Design the cover that hides the drive of a bed-top leg exerciser and is wiped with disinfectant, 300 a year; x runs from the hip-end edge of its floor tray, heights from the tray's underside, widths from the middle plane. The tray is 763 by 208 mm, with M4 nuts in flanges leaning in 3 degrees, 11 mm up at x = 44, 259, 474 and 689; necks 14 high and 21 long travel through both sides from x = 62 to 512, on a line 45 up at x = 0 and rising 4.6 degrees, with cranks sweeping past 106 out, while the carriage inside reaches 64 up at x = 0, rising alike, and the drive 127 beyond x = 570. A control panel 156 long and 172.6 wide inside starts at x = 579, 154 up, falls 5.4 degrees, takes three screws a side and hangs controls through 137 by 146 mm; the patient's heel passes low before its middle. Its screws are 2.9 mm tapping screws, 10, 75 and 140 along it and 25.5, 16 and 7.3 below the underside of its top, with blocks glued behind the cover's wall for their thread. Two rubber lips, glued inside along each side slot, close it round the neck. The end wall beyond the panel takes M12 cable glands at y = -35, 36 up, and y = 60, 50 up, and M12 fuse holders at y = 12 and 36, both 68 up; the +y side takes a third gland at x = 634, 85 up.

The cover is large, thin and needed only 300 times a year, so I vacuum form it in flame-retardant ABS in one hollow mould, which keeps the outside true for the panel and the cranks. Its skin has about 2.2 times the area of its outline, so 3 mm sheet would thin to 1.4 mm; 6.5 mm sheet, pushed in by a plug, gives the 3 mm wall on average. I then rout the openings, and the inside of the rim to 3 mm all round, to above the tray's flanges, as the tray has only 1 mm to spare at each end. The walls lean 3 degrees or a little more, which frees it from the mould and matches the tray's flanges. Eight 4.5 mm holes take the screws into those nuts.

The deck rises at 4.2 degrees over the carriage to a console 166 mm long and 172 mm wide, which the panel straddles. The console's front is scooped out in the middle for the heel. Edges are rounded to 10 mm on the body, 5 mm on the console and 28 mm at the nose, so they wipe clean.

Each side slot is 20 mm wide and 486 mm long overall, leaving the 14 mm neck room above and below. The panel opening is 144 by 150 mm, with a rebate 4.5 mm wide and 0.7 mm deep for a seal; the panel stands 0.3 mm off the console, so the seal has 1 mm. Holes of 12.2 mm take cable glands and fuse holders.

The model, in CadQuery:

```python
"""Shell. The tray's hip-end edge lies at x = 6 here, and its underside at z = 9."""

import math
import cadquery as cq


def cos(degrees):
    return math.cos(math.radians(degrees))


def tan(degrees):
    return math.tan(math.radians(degrees))


HIP_AT = (-97, 21.5)
HIP_ANGLE = 45
KNEE_ANGLE = 51.5
THIGH_L, CALF_L = 336, 365
HIP_DROP, KNEE_DROP = 74, 12  # the leg's pose, from HIP_AT to STRUT_LEAN, only sets the height of the slots' line here
STRUT_L, STRUT_LEAN = 173.5, 6
RAIL_SLOPE = 4.6
SIDES = (-1, 1)
CLEARANCE = {3: 3.4, 4: 4.5, 5: 5.5, 6: 6.6, 8: 9}
SHELL_X, SHELL_W, SHELL_Z = (2, 773), 214, 9
WALL, DRAFT, RIM_GAP = 3, 3, 0.5
NOSE_R, EDGE_R = 28, 10
DECK_Z, DECK_SLOPE = 85, 4.2
PANEL_AT, PANEL_SLOPE = (585, 163), 5.4
CONSOLE_L, CONSOLE_W, CONSOLE_R = 166, 172, 5
CHEEK = [(-104, -66), (-74, -30), (-50, -2), (-30, 0), (0, 0)]  # the console's front at its sides
SCOOP = [(-104, -55), (-44, -46), (-22, -48), (-24, 0), (0, 0)]  # and in the middle, where the heel passes and it blends into the deck
SLOT_U, SLOT_W = (60, 526), 20
OPENING_X, OPENING_W, OPENING_R = (5, 149), 150, 4
GASKET_W = 4.5
GASKET_FITTED = 1
SHELL_SCREW_X, SHELL_SCREW_H = [50 + 215 * k for k in range(4)], 11
GLAND_AT, FUSE_AT = [(-35, 36), (60, 50)], [(12, 68), (36, 68)]  # y and height on the end wall
GLAND_HOLE, KNEE_GLAND_AT = 12.2, (640, 85)  # x and height on the far wall, for the knee sensor's lead
PANEL_PLAY = 0.3
PANEL_SCREWS = [(10, -25.5), (75, -16), (140, -7.3)]
PANEL_PILOT = 2.3
X_AXIS, Y_AXIS = (1, 0, 0), (0, 1, 0)
HIP = cq.Location((HIP_AT[0], 0, HIP_AT[1]), Y_AXIS, -HIP_ANGLE)
THIGH = HIP * cq.Location((0, 0, HIP_DROP))
KNEE = THIGH * cq.Location((THIGH_L, 0, -KNEE_DROP))
CALF = KNEE * cq.Location((0, 0, 0), Y_AXIS, KNEE_ANGLE)
ANKLE = CALF * cq.Location((CALF_L, 0, 0))
STRUT = cq.Location(ANKLE.toTuple()[0], Y_AXIS, STRUT_LEAN)
AXLE = cq.Vector((STRUT * cq.Location((0, 0, -STRUT_L))).toTuple()[0])
RAIL_Z = AXLE.z - AXLE.x * tan(RAIL_SLOPE)
RAIL = cq.Location((0, 0, RAIL_Z), Y_AXIS, -RAIL_SLOPE)
DECK = cq.Location((0, 0, DECK_Z), Y_AXIS, -DECK_SLOPE)
PANEL = cq.Location((PANEL_AT[0], 0, PANEL_AT[1]), Y_AXIS, PANEL_SLOPE)
FORWARD = cq.Location((0, 0, 0), Y_AXIS, 90)


def outward(side, y):
    """A place y from the middle plane whose z points away from it; its own y points up on the near side and down on the far one."""
    return cq.Location((0, side * y, 0), X_AXIS, -90 * side)


def on_side_wall(side, x, height):
    return cq.Location((x, side * SHELL_W / 2, SHELL_Z), X_AXIS, side * DRAFT) * cq.Location((0, 0, height)) * outward(side, 0)


def on_end_wall(y, height):
    return cq.Location((SHELL_X[1], y, SHELL_Z), Y_AXIS, -DRAFT) * cq.Location((0, 0, height)) * FORWARD


def on_console_side(side, x, z):
    """In the panel's frame."""
    return cq.Location((x, side * CONSOLE_W / 2, 0), X_AXIS, side * DRAFT) * cq.Location((0, 0, z)) * outward(side, 0)


def ramp_point(t, y):
    dip = cos(90 * min(abs(2 * y / CONSOLE_W), 1) ** 2) ** 2
    poles = [cq.Vector(a + (c - a) * dip, y, b + (d - b) * dip) for (a, b), (c, d) in zip(CHEEK, SCOOP)]
    return sum((p * (math.comb(4, k) * t ** k * (1 - t) ** (4 - k)) for k, p in enumerate(poles)), cq.Vector())


def console_section(y, inset):
    points = []
    for t in (k / 10 for k in range(10)):
        p = ramp_point(t, y)
        normal = (ramp_point(t + 0.001, y) - p).cross(ramp_point(t, y + 0.01) - p).normalized()
        points.append(p - cq.Vector(normal.x, 0, normal.z) * (inset / (1 - normal.y ** 2)))
    points.append(cq.Vector(0, y, -inset))
    ramp = cq.Edge.makeSpline(points, tangents=[points[1] - points[0], cq.Vector(1, 0, 0)])
    rest = [
        points[-1],
        cq.Vector(CONSOLE_L - inset, y, -inset),
        cq.Vector(CONSOLE_L - inset + 12, y, -75),
        cq.Vector(points[0].x, y, -75),
        points[0],
    ]
    return cq.Wire.assembleEdges([ramp, *(cq.Edge.makeLine(a, b) for a, b in zip(rest, rest[1:]))])


def space_above(place, inset):
    """Everything over the place's xy plane, once that is lowered by the inset."""
    return cq.Workplane(cq.Plane(place * cq.Location((0, 0, -inset)))).rect(2000, 2000).extrude(1000)


def housing_body(inset, floor=SHELL_Z + RIM_GAP):
    """The wedge with its console as one solid, inset from the outer skin."""
    x0, x1 = SHELL_X
    grow = (SHELL_Z - floor) * tan(DRAFT) - inset / cos(DRAFT)
    console = cq.Workplane(obj=cq.Solid.makeLoft([console_section(y, inset) for y in range(-96, 97, 12)]))
    for side in SIDES:
        console = console.cut(space_above(on_console_side(side, 0, 0), inset))
    console = (
        console.edges()
        .filter(lambda e: e.Center().z > -55 and (abs(e.Center().y) > 50 or e.Center().x > 100))
        .fillet(CONSOLE_R - inset)
    )
    body = (
        cq.Workplane("XY", origin=((x0 + x1) / 2, 0, floor))
        .rect(x1 - x0 + 2 * grow, SHELL_W + 2 * grow)
        .extrude(PANEL_AT[1], taper=DRAFT)
        .cut(space_above(DECK, inset))
    )
    body = (
        body.edges("|Y")
        .filter(lambda e: e.Center().z > floor + 1 and e.Center().x < x0 + 30)
        .fillet(NOSE_R - inset)
    )
    body = (
        body.edges()
        .filter(lambda e: e.Center().z > floor + 1 and (abs(e.Center().y) > 50 or e.Center().x > x1 - 30))
        .fillet(EDGE_R - inset)
    )
    return body.union(cq.Workplane(obj=console.val().moved(PANEL * cq.Location((0, 0, -PANEL_PLAY)))))


def panel_opening(depth, grow=0):
    outline = (
        cq.Sketch()
        .rect(OPENING_X[1] - OPENING_X[0] + 2 * grow, OPENING_W + 2 * grow)
        .vertices()
        .fillet(OPENING_R + grow)
    )
    middle = PANEL * cq.Location((sum(OPENING_X) / 2, 0, 0))
    return cq.Workplane(cq.Plane(middle)).placeSketch(outline).extrude(-depth)


def wall_holes(diameter, places):
    drill = cq.Solid.makeCylinder(diameter / 2, WALL + 1, cq.Vector(0, 0, 0), cq.Vector(0, 0, -1))
    return cq.Workplane("XY").pushPoints(places).eachpoint(lambda place: drill.moved(place))


WALL_FITTINGS = [*(on_end_wall(*at) for at in GLAND_AT + FUSE_AT), on_side_wall(1, *KNEE_GLAND_AT)]

outside, room = housing_body(0), housing_body(WALL, 0)
slot = (
    cq.Workplane(cq.Plane(RAIL * outward(-1, 0) * cq.Location((sum(SLOT_U) / 2, 0, 0))))
    .slot2D(SLOT_U[1] - SLOT_U[0] + SLOT_W, SLOT_W)
    .extrude(SHELL_W, both=True)
)
shell = (
    outside.cut(room)
    .cut(slot)
    .cut(panel_opening(WALL + 1))
    .cut(panel_opening(GASKET_FITTED, GASKET_W))
    .cut(wall_holes(CLEARANCE[4], [on_side_wall(side, x, SHELL_SCREW_H) for side in SIDES for x in SHELL_SCREW_X]))
    .cut(wall_holes(PANEL_PILOT, [PANEL * on_console_side(side, *at) for side in SIDES for at in PANEL_SCREWS]))
    .cut(wall_holes(GLAND_HOLE, WALL_FITTINGS))
)

result = shell
```
